Between a clock's minute and hour hands sits a small pinion that turns once an hour and drives the hour wheel at a twelfth of that speed. It is fixed to a wheel and turns with it on a stud.

Distances run forward from the stud's collar:

- The stud is 1.95 mm across. A cross pin leaves 5.2 mm between itself and the collar.
- The wheel that turns the pinion has a 5 mm bore, is 2 mm thick, and lies next to the collar.
- The hour wheel has 72 teeth of module 0.7, profile shift +0.53, and lies at 3.1 to 4.6 mm. Its centre is 28 mm away.
- The load is light: the hour hand, and a finger that sets the hands.
- Little oil, a dry room, 50 a year.

Seventy-two teeth at 12 to 1 need six leaves of module 0.7. So few leaves are weak at the root, and the centres stand 0.7 mm further apart than the pitch circles ask. A profile shift of +0.55 answers both. The tips are cut to 6.1 mm.

The pinion is brass C360, turned and hobbed over its whole 5 mm length. The first 2 mm of the leaves are then turned down to 5.02 mm, and the wheel is pressed on them. That saves a separate hub in a space of 5.2 mm, and the step puts the wheel in its place. The remaining 3 mm of leaves cover the hour wheel with room at both sides.

The bore is 2.0 mm, a running fit on the stud, and leaves 0.6 mm of metal under the leaves, enough for so light a load. The length leaves 0.2 mm of end play.

The model, in OpenSCAD:

```openscad
/*
Minute pinion. The wheel's seat is turned on the leaves.

Z runs forward from the inner face of the clock's back plate. The stud's collar ends at 51.95, and the pinion
stands at 52 to 57.
*/

$fn = 96;

LIGHT = 0.02;

T = 5;
GAP = 45;
FACE = GAP + T;

NECK = 2;
MOTION_WIDTH = 2;

pinion_module = 0.7;
pinion_teeth = 6;
pinion_width = 5;
shift = 0.55;
tip = 6.1 / 2;

CANNON_AT = FACE + 2;
HUB = 5;  // thick, so that pressing a motion wheel on leaves the running bore its play

backlash = round(6 * pinion_module) / 100;
pitch_r = pinion_module * pinion_teeth / 2;
root = pitch_r - pinion_module * (1.25 - shift);
pressure = 20;
base = pitch_r * cos(pressure);

steps = 20;  // along each flank
eps = 0.01;

function polar(r, angle) = [r * cos(angle), r * sin(angle)];

function deg(rad) = rad * 180 / PI;

function involute(slope) = deg(tan(slope)) - slope;

// Half the angle that a tooth takes up at that radius.
function half(r) =
    (90 + deg(2 * shift * tan(pressure) - backlash / pinion_module)) / pinion_teeth
    + involute(pressure) - involute(acos(base / r));

// Involute tooth along +x, with radial sides below the base circle.
module tooth() {
    start = max(base, root);
    radii = [for (k = [0:steps]) start + (tip - start) * pow(k / steps, 1.5)];
    polygon(concat(
        [[0, 0]],
        [for (r = radii) polar(r, -half(r))],
        [[tip, 0]],
        [for (k = [steps:-1:0]) polar(radii[k], half(radii[k]))]
    ));
}

// A full gear with a tooth along +x.
module teeth() {
    linear_extrude(pinion_width) {
        circle(root);
        for (k = [0:pinion_teeth - 1])
            rotate(k * 360 / pinion_teeth) tooth();
    }
}

module seat() {
    translate([0, 0, -eps])
        linear_extrude(MOTION_WIDTH + eps)
            difference() {
                circle(2 * tip);
                circle(d = HUB + LIGHT);
            }
}

translate([0, 0, CANNON_AT])
    difference() {
        teeth();
        seat();
        translate([0, 0, -eps])
            cylinder(d = NECK, h = pinion_width + 2 * eps);
    }
```
